The part connects a gearmotor's shaft to a rubber tyre on a light robot. Positions are along the axle from the wheel's middle plane, outwards positive, in mm.
- Shaft: 3.0 in diameter, 2.5 over its flat, ending at +3.3. The gearbox's face is at -6.
- The motor's clamp reaches to -4.7 and stays within 10.2 of the axis.
- Tyre: 19 wide, with a bed 33.8 in diameter and 11 wide in the middle, and side lips with a 27.4 bore.
- Torque up to 0.104 N m, at stall on a full battery; radial shock 60 N.
- It should go on with a hand press and come off again without spoiling the shaft.
- A later speed sensor may want marks to count on the inner side.
- 6,000 a year, for dry rooms.

With 6,000 a year and a shape all round one axis, I mould it in ABS, in two halves without slides. The web lies on the outer side, so the wheel is hollow and takes the motor's clamp inside a drum of at least 24.2 mm bore.

The rim is 35 mm across and stretches the tyre. The drum stands in the bore of the tyre's inner lip with under 0.5 mm to spare. Walls are 1.6 mm at the web and thin out with the draft, and six ribs tie the boss to the drum.

The boss grips 7.3 mm of shaft. Three crush ribs, each flattened by 0.1 mm, take up the tolerance, and the flat carries the torque. At stall that is about 104/0.75 = 139 N on half of the flat, 1.1 x 6 mm, or 21 MPa on average and about twice that at the edge. The edge is then about at the yield stress of ABS, which bears it briefly but may take a slight dent there.

A 1.8 mm hole through the web lets a pin drive the shaft out. Twelve notches in the drum's edge serve the later sensor.

CAD program (CadQuery, mm):

```python
"""Hub. About z, with z = 0 in the wheel's middle plane and +z outwards: the web is on the outer side, and the motor reaches into the drum."""

from math import radians, sin, tan
import cadquery as cq

DRAFT = 1  # degrees, on moulded walls
LEAD_IN = 0.4
ROOT_R = 0.4  # in the inside corners of mouldings
CRUSH_RIBS, CRUSH_RIB_D, CRUSH = 3, 0.8, 0.1  # moulded ribs, which what is pressed in flattens by CRUSH
WHEEL_W = 19
TRACK = 104
TYRE_BORE = 27.4
TYRE_LIP = 4
RIM_D, RIM_W, HUB_WALL = 35, WHEEL_W - 2 * TYRE_LIP, 1.6
HUB_BOSS_D, HUB_BOSS_L, HUB_BORE, HUB_VENT = 6.2, 9.5, 3.1, 1.8  # the shaft is driven out through the vent
HUB_RIBS, HUB_RIB_T, HUB_RIB_H = 6, 1, 4
HUB_TEETH, HUB_TOOTH_H = 12, 2.5  # for an optional encoder
SHAFT_D = 3
SHAFT_FLAT = 2.5
SHAFT_L = 9.3
MOTOR_Y = 46  # the gearbox's face, from the robot's middle; the wheel's middle plane is at TRACK / 2

face, under_web, slope = RIM_W / 2, RIM_W / 2 - HUB_WALL, tan(radians(DRAFT))


def ring(outer, inner, end):
    lean = (under_web - end) * slope
    return [(outer, under_web), (outer - lean, end), (inner + lean, end), (inner, under_web)]


section = (
    cq.Sketch()
    .polygon([
        (0, face), (RIM_D / 2, face),
        *ring(RIM_D / 2, RIM_D / 2 - HUB_WALL, -face),
        *ring(TYRE_BORE / 2, TYRE_BORE / 2 - HUB_WALL, -WHEEL_W / 2),
        (HUB_BOSS_D / 2, under_web), (HUB_BOSS_D / 2 - HUB_BOSS_L * slope, face - HUB_BOSS_L),
        (0, face - HUB_BOSS_L), (0, face),
    ])
    .vertices(cq.selectors.BoxSelector((1, under_web - 0.01, -1), (RIM_D / 2 - 1, under_web + 0.01, 1)))
    .fillet(ROOT_R)
)
hub = cq.Workplane("XZ").placeSketch(section).revolve(360, (0, 0, 0), (0, 1, 0))

ribs = (
    cq.Workplane("XY", origin=(0, 0, under_web))
    .polarArray(HUB_BOSS_D / 2 - 0.5, 0, 360, HUB_RIBS)
    .rect((TYRE_BORE - HUB_BOSS_D - HUB_WALL) / 2 + 0.5, HUB_RIB_T, centered=(False, True))
    .extrude(-HUB_RIB_H, taper=DRAFT)
)
tooth_gaps = (
    cq.Workplane("XY", origin=(0, 0, -WHEEL_W / 2))
    .polarArray((TYRE_BORE - HUB_WALL) / 2, 0, 360, HUB_TEETH)
    .rect(2 * HUB_WALL, TYRE_BORE * sin(radians(90 / HUB_TEETH)))
    .extrude(HUB_TOOTH_H, taper=3)
)

# for the N20's 3 mm D shaft, which stops on the bore's floor
bore_section = (
    cq.Sketch()
    .circle(HUB_BORE / 2)
    .push([(0, SHAFT_FLAT - SHAFT_D / 2 + HUB_BORE / 2)])
    .rect(HUB_BORE, HUB_BORE, mode="s")
    .reset()
    .parray((SHAFT_D + CRUSH_RIB_D) / 2 - CRUSH, -90, 360, CRUSH_RIBS)
    .circle(CRUSH_RIB_D / 2, mode="s")
    .reset()
)
bore = (
    cq.Workplane("XY", origin=(0, 0, MOTOR_Y + SHAFT_L - TRACK / 2))
    .placeSketch(bore_section)
    .extrude(-HUB_BOSS_L)
)
vent = cq.Workplane("XY").circle(HUB_VENT / 2).extrude(RIM_W / 2, both=True)
lead_in = cq.Solid.makeCone(
    SHAFT_D / 2 + LEAD_IN, SHAFT_D / 2 - 2 * LEAD_IN, 3 * LEAD_IN, pnt=cq.Vector(0, 0, face - HUB_BOSS_L)
)

result = hub.union(ribs).cut(tooth_gaps).cut(bore).cut(vent).cut(lead_in)
```
